- Closes the top of an equipment cabinet behind a rotating gantry.
- Measured from the inner face of the cabinet's rear door (x = 0, forward), its middle (y = 0) and the floor (z = 0).
- Side panels: inner faces at y = ±622, tops at z = 1,860, with holes for M4 screws at x = 60 and 425, z = 1,838. Their 2 mm rear returns occupy x = 0 to 2.
- The wall in front begins at x = 483. Over the cabinet's width it is open below z = 1,861.
- A counterweight sweeps a 612 mm radius about an axis at z = 1,190.
- Earth stud M5 at x = 440, y = −580.
- It goes on after the sides; the equipment inside makes its corners hard to reach from within.
- Carries its own weight only; indoor air. 15 a year.

What matters is a closed top that goes on after the sides and is fixed wholly from outside. A single folded sheet does that, with its front and rear edges turned down to stiffen it: 2 mm DC01, laser-cut, folded and powder-coated, 1,243 mm wide and 477 long.

Its two 40 mm flanges hang inside the side panels and stiffen those edges. Each has two 5.4 mm holes, 22 mm below the top, for pressed-in M4 nuts, so the screws go in through the sides without a hand inside.

The front and rear edges are folded down by 20 mm. They end 1 mm from the wall and 3 mm from the side panels' returns, which lets the roof drop straight in. A 5 mm square notch at each corner keeps the four bends apart, and is too small for a finger. Between the sides, a roof 1,244 mm wide would have no play, even before any coat; at 1,243 mm it has 1 mm.

The counterweight's highest point is 1,190 + 612 = 1,802 mm and the roof's underside is at 1,858 along the sides, so 56 mm remain there. In the middle there is less. With flat front and rear edges, only the 2 mm sheet would span the 1,239 mm between the flanges, with a stiffness of 140 N m² per metre of width. Under its own 154 N/m² it would sag 5 × 154 × 1.24⁴ / (384 × 140) = 0.034 m if the flanges can turn, and 7 mm if the sides hold them rigidly.

The counterweight would still clear it by 22 mm or more, but the front edge would sink below the wall's and could leave a slot 35 mm high, wide enough for fingers. The 20 mm folds make the roof about 28 times as stiff and cut the sag to about 2 mm, and so the slot to about 3 mm. Under the folds 1,840 − 1,802 − 2 = 36 mm remain.

The part in CadQuery (millimetres):

```python
"""Cabinet roof. Here x runs across (the brief's y), y up from the floor (its z) and z forward (its x, less 2,140)."""

import cadquery as cq


CLINCH_HOLE = 5.4
PARTITION_X = -1475
PARTITION_D = 180
SOLE_X, SOLE_HALF = (-2135, -1485), 622
CABINET_SCREWS_X = (-2080, -1715)
PANEL_T, PANEL_R = 2, 2
PARTITION_BACK = PARTITION_X - PARTITION_D
CABINET_BACK = SOLE_X[0] - 5
CABINET_H = 1860
ROOF_EARTH = (-1700, -580)
ROOF_HALF = SOLE_HALF - 0.5  # play for the coat and the folding
ROOF_Z = (CABINET_BACK + 5, PARTITION_BACK - 3)
FOLD_H, NOTCH = 20, 5  # the notches keep the bends apart at the corners
SIDE_SCREWS = [(CABINET_H - 22, z) for z in CABINET_SCREWS_X]  # y, z


def bent(workplane, start, end, bottom):
    """The section of a sheet under the roof's top, bent down to the bottom at its start and end."""
    top, t, r = CABINET_H, PANEL_T, PANEL_R + PANEL_T
    return (
        workplane.moveTo(start, bottom)
        .lineTo(start, top - r)
        .tangentArcPoint((start + r, top), relative=False)
        .lineTo(end - r, top)
        .tangentArcPoint((end, top - r), relative=False)
        .lineTo(end, bottom)
        .lineTo(end - t, bottom)
        .lineTo(end - t, top - r)
        .tangentArcPoint((end - r, top - t), relative=False)
        .lineTo(start + r, top - t)
        .tangentArcPoint((start + t, top - r), relative=False)
        .lineTo(start + t, bottom)
        .close()
    )


roof = bent(
    cq.Workplane("XY", origin=(0, 0, ROOF_Z[0] + NOTCH)), -ROOF_HALF, ROOF_HALF, CABINET_H - 40
).extrude(ROOF_Z[1] - ROOF_Z[0] - 2 * NOTCH)

# The front and rear folds keep the top from sagging
folds = bent(cq.Workplane("ZY"), *ROOF_Z, CABINET_H - FOLD_H).extrude(ROOF_HALF - NOTCH, both=True)

side_holes = cq.Workplane("YZ").pushPoints(SIDE_SCREWS).circle(CLINCH_HOLE / 2).extrude(700, both=True)
earth_hole = (
    cq.Workplane("XZ", origin=(0, CABINET_H, 0))
    .pushPoints([ROOF_EARTH[::-1]])
    .circle(5 / 2)
    .extrude(5, both=True)
)

result = roof.union(folds).cut(side_holes).cut(earth_hole)
```
